Holds motor and gears at one end of a floor robot's brush roller. One per robot, 60,000 a year.

Datum: z = 0 on the flat end wall of the roller's housing, z away from the roller. x runs from the motor's axis to the roller's, at x 51.4.

- Motor 27.7 in diameter on the roller's side, face at z 0, boss 10, two M2.5 threads at y ±8.
- Gear pins 2 mm, 14 long, at x 13 and 28.9.
- Gears from z 2.7 to 12.3, tip radii 9.9, 12.7 and 11.0 at x 13, 28.9 and 51.4.
- Roller bearing 8 × 16 × 5, from z −2 to 3.
- On the roller's axis the housing has the upper half of a 20.2 hole, open toward the floor, and it has pilot holes for 2.9 mm screws at (21, 19.5) and (35, −19.5).
- Round the roller's axis the belly leaves a radius of 13.8.
- A cover on the rim, at z 13, holds the far ends of the pins and of the roller gear's shaft. Its 2.2 mm screws stand at (12, ±13.2) and (42, ±14).

Roller torque 0.05 N m at 1,050 rpm, 0.3 when jammed. Dust and hair on the roller's side.

The gear centres must hold in one piece, so motor, pins and bearing all sit in a single ABS moulding, parted at the motor's face.

The tightest place is the roller's end: 11.0 of gear inside 13.8 of room. A 1.8 wall with an outside radius of 13.4 leaves 0.6 round the teeth. The rest of the outline follows the other gears. The floor is 2 mm thick and the case 13 deep, just over the gears.

A 20 mm collar lies in the housing's 20.2 half hole, which places the case sideways and from above, within 0.1 of the roller's axis. Nothing carries the collar from below, so the case must be held up against the half hole while its two screws are tightened; they then keep it there. The same collar holds the bearing. Its seat has a short straight land that grips the outer ring, and a step behind that stops it. When the roller jams, the gear, with its teeth of 20°, pushes with 0.3 / (0.0102 × cos 20°) = 31 N, little for this bearing.

Two ears, 3 thick, take the housing screws. Four bosses at the rim take those of a cover.

The model, in CadQuery:

```python
"""Roller gear case."""

import math
import cadquery as cq

THIN = 2.0
DRAFT = 0.6
BIG = {"hole": 3.2}  # for thread-forming screws 2.9
SMALL = {"boss": 5.2, "pilot": 1.8}  # for thread-forming screws 2.2
PINION = (0.5, 14, 0.3)
SECOND = ((0.5, 38, -0.3), (0.6, 12, 0.3))
IDLER = (0.6, 41, -0.3)
ROLLER_GEAR = (0.6, 34, 0.3)
GEAR_Z = (2.7, 12.3)
GEAR_PIN = (2, 14)
PIN_FLOOR = 0.9
CASE_H, CASE_WALL, GRIP = 13, 1.8, 0.05  # grip: interference of steel pressed into plastic
BEARING = (8, 16, 5)  # 688: bore, outside, width
MOTOR_BOSS = 10
MOTOR_SCREWS = [(0, 8), (0, -8)]


def centres(*meshes):
    """Where the shafts of a straight gear train stand, from the motor on."""
    steps = [a[0] * (a[1] + b[1]) / 2 for a, b in meshes]
    return [sum(steps[:k]) for k in range(len(steps) + 1)]


COLLAR_D = 20
ROLLER_MESHES = [(PINION, SECOND[0]), (SECOND[1], IDLER), (IDLER, ROLLER_GEAR)]
DRIVE_SHAFTS = centres(*ROLLER_MESHES)
DRIVE_RADII = {0: 15.2, 2: 15.2, 3: 13.4}
DRIVE_SCREWS, DRIVE_EARS = [(12, 13.2), (12, -13.2), (42, 14), (42, -14)], [(21, 19.5), (35, -19.5)]
DRIVE_SEAT = -2


def tan(a):
    return math.tan(math.radians(a))


def case_outline(plane, inset=0):
    """Circles about motor, idler and output, and their common tangents."""
    (xa, ra), (xb, rb), (xc, rc) = [(DRIVE_SHAFTS[k], r - inset) for k, r in DRIVE_RADII.items()]
    lean = math.asin((rb - rc) / (xc - xb))

    def on(x, r, a, side=1):
        return x + r * math.sin(a), side * r * math.cos(a)

    return (
        cq.Workplane(plane)
        .moveTo(xa, ra)
        .lineTo(xb, rb)
        .threePointArc(on(xb, rb, lean / 2), on(xb, rb, lean))
        .lineTo(*on(xc, rc, lean))
        .threePointArc((xc + rc, 0), on(xc, rc, lean, -1))
        .lineTo(*on(xb, rb, lean, -1))
        .threePointArc(on(xb, rb, lean / 2, -1), (xb, -rb))
        .lineTo(xa, -ra)
        .threePointArc((xa - ra, 0), (xa, ra))
        .close()
    )


def discs(d, points, start, end):
    """Straight cylinders from start up to end."""
    return cq.Workplane("XY", origin=(0, 0, start)).pushPoints(points).circle(d / 2).extrude(end - start)


def spun(profile, x):
    """A profile of (radius, z) revolved about the upright axis at x."""
    return cq.Workplane("XZ", origin=(x, 0, 0)).polyline(profile).close().revolve(360, (0, 0, 0), (0, 1, 0))


# The open side, looking down into the case; outline and screws are symmetric about x
mouth = cq.Plane(origin=(0, 0, CASE_H), xDir=(1, 0, 0), normal=(0, 0, -1))
output = DRIVE_SHAFTS[-1]
pins = [(x, 0) for x in DRIVE_SHAFTS[1:-1]]
depth = CASE_H - THIN

# Body with screw bosses and ears
case = case_outline(cq.Plane.XY()).extrude(CASE_H, taper=DRAFT)
case = case.union(
    cq.Workplane("XY").pushPoints(DRIVE_SCREWS).circle((SMALL["boss"] + 1.2) / 2).extrude(CASE_H, taper=DRAFT)
)
case = case.union(
    cq.Workplane("XY")
    .pushPoints([(x, y - math.copysign(3.25, y)) for x, y in DRIVE_EARS])
    .slot2D(14, 7.5, 90)
    .extrude(3)
)

# Hollow, leaving the screw bosses
bosses = (
    cq.Workplane("XY", origin=(0, 0, THIN))
    .pushPoints(DRIVE_SCREWS)
    .circle(SMALL["boss"] / 2 + depth * tan(DRAFT))
    .extrude(depth, taper=DRAFT)
)
case = case.cut(case_outline(mouth, CASE_WALL).extrude(depth, taper=DRAFT).cut(bosses))

# Seats of motor and pins
case = (
    case.union(discs(4.6, pins, THIN, GEAR_Z[0] - 0.15))
    .cut(discs(GEAR_PIN[0] - 0.03, pins, PIN_FLOOR, GEAR_Z[0]))
    .cut(discs(MOTOR_BOSS + 0.1, [(0, 0)], 0, THIN))
    .cut(discs(2.8, MOTOR_SCREWS, 0, THIN))
    .cut(cq.Workplane(mouth).pushPoints(DRIVE_SCREWS).circle(SMALL["pilot"] / 2).extrude(10, taper=DRAFT))
)

# Collar of the output bearing, below and above the floor
bottom, top = DRIVE_SEAT - 1, DRIVE_SEAT + BEARING[2]
collar_r, rim_r = COLLAR_D / 2, (COLLAR_D - 0.4) / 2
case = case.union(
    spun(
        [
            (0, bottom),
            (collar_r + bottom * tan(1.5), bottom),
            (collar_r, 0),
            (rim_r, THIN),
            (rim_r - (top - THIN) * tan(5), top),
            (0, top),
        ],
        output,
    )
)

# A lead-in, a drafted guide, the straight land that grips the outer ring, and the opening below
r = (BEARING[1] - GRIP) / 2
opening_r = (BEARING[1] - 1.8) / 2
case = case.cut(
    spun(
        [
            (0, top),
            (r + 0.4, top),
            (r + 0.04, top - 0.4),
            (r, DRIVE_SEAT + 2.8),
            (r, DRIVE_SEAT),
            (opening_r, DRIVE_SEAT),
            (opening_r - tan(5), bottom),
            (0, bottom),
        ],
        output,
    )
)

case = case.cut(discs(BIG["hole"], DRIVE_EARS, 0, 3))

result = case
```
